- Hidden leg of a walking toy. It dips through a slot in the sole, lifts that side about 1 mm, pushes back some 9 mm, and returns clear of the floor.
- Datum: crankshaft axis (0, 0), back is +y, up is +z.
- Crank pin: 1.8 mm, on a circle of 1.5 mm radius. Guide pin: 1.8 mm, fixed at (0, −8.5). Both leave 0.8 mm between side faces.
- Floor at z = −27.2. The sole slot is 3.3 mm wide, from y = −4.2 to 13.2.
- Keep clear of the body's front wall at y = −5.4, a 4 mm key at (8, −8.5), and a plate edge at y = 6.5, z = −15.2.
- Load: 0.2 N in a step, 50 N if the toy is pressed down.
- Two a toy, 200,000 a year.

A crank and a fixed pin can make the whole walking motion if the leg has a round eye for one and a slot for the other. That is a flat part, so I stamp it in one stroke from 0.6 mm DC01 and zinc it. It runs with 0.2 mm of side play.

The tip sits 4.5 mm behind the crank, in the middle of the sole slot. With an upright guide slot the tip would stay on the floor for only about 5.5 mm. Slanting the slot 40° down and back turns the leg as it drops, and the tip then sweeps about 9 mm at up to 1.1 mm below the floor line.

The slot is 1.9 mm wide and overruns the pin's travel by 0.50 mm at the top and 0.36 mm at the foot. The leg is 4.4 mm wide and bulges round both ends of the slot to keep metal there. Below, the knee is drawn in so that it passes the plate edge behind it. The tip is rounded to 1 mm, so it rolls on the table as the leg tilts.

The model, in OpenSCAD:

```openscad
// Inner leg, drawn flat: x is back (the brief's y) and y is up (its z). The crank pin is at the origin.

$fn = 96;

PLAY = 0.1;
THROW = 1.5;
PIN_D = 1.8;
LEG_T = 0.6;
LEG_W = 4.4;
LEG_KNEE = 15.5;
LEG_L = 26.2;
LEG_TIP_R = 1;
GUIDE_SLANT = 40;
GUIDE_OVERRUN = 0.3;
GUIDE_AHEAD = 8;
GUIDE_DROP = 8.5;
EPS = 0.01;

function polar(r, angle) = r * [cos(angle), sin(angle)];

ARBOR = [3.5, 18.7];  // the key's axis: behind the middle of the sole slot, and above the floor
GUIDE = ARBOR - [GUIDE_AHEAD, 0];
LEG_SET_BACK = -GUIDE.x;  // brings the tip to the middle of the sole slot

function unit(v) = v / norm(v);

// The arc of radius r that rounds corner p, between its neighbours a and b.
function corner_arc(a, p, b, r) =
    let (
        u = unit(p - a),
        v = unit(b - p),
        turn = atan2(cross(u, v), u * v),
        centre = p + unit(v - u) * r / cos(turn / 2),
        from = p - u * r * tan(abs(turn) / 2) - centre,
        start = atan2(from.y, from.x),
        steps = ceil($fn * abs(turn) / 360)
    )
    [for (i = [0 : steps]) centre + polar(r, start + turn * i / steps)];

// A face inside corners [u, v, radius].
module rounded(corners) {
    n = len(corners);
    points = [for (c = corners) [c.x, c.y]];
    polygon([
        for (i = [0 : n - 1])
            each corner_arc(points[(i + n - 1) % n], points[i], points[(i + 1) % n], corners[i][2])
    ]);
}

// How far behind the leg's upright the guide pin lies, when it is reach from the crank pin.
function slot_angle(reach) = GUIDE_SLANT - asin(GUIDE_DROP / reach * sin(GUIDE_SLANT));

function slot_end(reach) = polar(reach, slot_angle(reach) - 90);

SLOT_TOP = slot_end(GUIDE_DROP - THROW - GUIDE_OVERRUN);
SLOT_FOOT = slot_end(GUIDE_DROP + THROW + GUIDE_OVERRUN);
LEG_OUTLINE = [
    [LEG_W / 2, LEG_W / 2, LEG_W / 2 - 0.2],
    [-LEG_W / 2, LEG_W / 2, LEG_W / 2 - 0.2],
    [SLOT_TOP.x - LEG_W / 2 - PLAY, SLOT_TOP.y, 6],
    [-LEG_W / 2, -LEG_KNEE, 6],
    [LEG_SET_BACK - LEG_TIP_R, -LEG_L - LEG_TIP_R, LEG_TIP_R],
    [LEG_SET_BACK + LEG_TIP_R, -LEG_L - LEG_TIP_R, LEG_TIP_R],
    [LEG_SET_BACK + LEG_TIP_R, -LEG_L + 2, 6],
    [LEG_W / 2, -LEG_KNEE, 6],
    [SLOT_FOOT.x + LEG_W / 2 + 2 * PLAY, SLOT_FOOT.y, 6]
];

module pin_hole() {
    translate([0, 0, -EPS])
        cylinder(h = LEG_T + 2 * EPS, d = PIN_D + PLAY);
}

difference() {
    linear_extrude(LEG_T)
        rounded(LEG_OUTLINE);
    pin_hole();
    hull()
        for (end = [SLOT_TOP, SLOT_FOOT])
            translate(end)
                pin_hole();
}
```
